An extinguishing ball of 1.3 kg hangs from a drone by an eye, 6 mm thick with a 6.5 mm hole, until this part is drawn out. Measured along its axis from the middle of the eye's 8 mm slot, a 5 mm reamed bore runs through cheeks from -10 to -4 and 4 to 10 mm, and through a guide from 39 to 47 mm. A spring of 5.8 mm inner diameter presses from the guide's inner face and is 27.3 mm long when shut. A crank pushes a 3 mm cross dowel at 52 mm outward by 14 mm. A fixed cheek lies 4.5 mm from the axis beyond the guide. A 6 g landing loads the eye with 77 N. It works in rain and soot; make 400 a year.

The pin must hold 77 N and still slide when dirty. It is turned from 303 stainless, which needs no coating that could wear, and ground to 4.94 mm for 0.06 mm of play in the bore. Over the 8 mm slot, 77 N bends it with about 13 MPa.

Shut, its tip reaches -9.5 mm, inside the far cheek. Drawn 14 mm, it stands at 4.5 mm, 0.5 mm clear of the slot. The tip is tapered over 1 mm to find the eye and the far bore.

A groove at 11 mm, 4 mm in diameter, takes a clip for the spring to push on. The tail is 8 mm across from 47 to 57 mm. Its shoulder stops on the guide, and it leaves 2.5 mm of metal on each side of the dowel's 2.98 mm press-fit hole.

The part in CadQuery (millimetres):

```python
"""Release pin."""

import cadquery as cq

LATCH_PIN = dict(d=4.94, tip=-9.5, clip=11, tail=(47, 57), tail_d=8, dowel=52, dowel_hole=2.98)


def release_pin_profile():
    p = LATCH_PIN
    d, tip, clip, tail, tail_d = p["d"], p["tip"], p["clip"], p["tail"], p["tail_d"]
    return [
        (d - 2, tip),
        (d, tip + 1),
        (d, clip),
        (4, clip),
        (4, clip + 0.75),
        (d, clip + 0.75),
        (d, tail[0]),
        (tail_d, tail[0]),
        (tail_d, tail[1]),
    ]


pin = (
    cq.Workplane("XY")
    .moveTo(LATCH_PIN["tip"], 0)
    .polyline([(s, d / 2) for d, s in release_pin_profile()], includeCurrent=True)
    .lineTo(LATCH_PIN["tail"][1], 0)
    .close()
    .revolve(360, (0, 0, 0), (1, 0, 0))
)

dowel_hole = (
    cq.Workplane("XZ", origin=(LATCH_PIN["dowel"], 0, 0))
    .circle(LATCH_PIN["dowel_hole"] / 2)
    .extrude(LATCH_PIN["tail_d"], both=True)
)

result = pin.cut(dowel_hole)
```
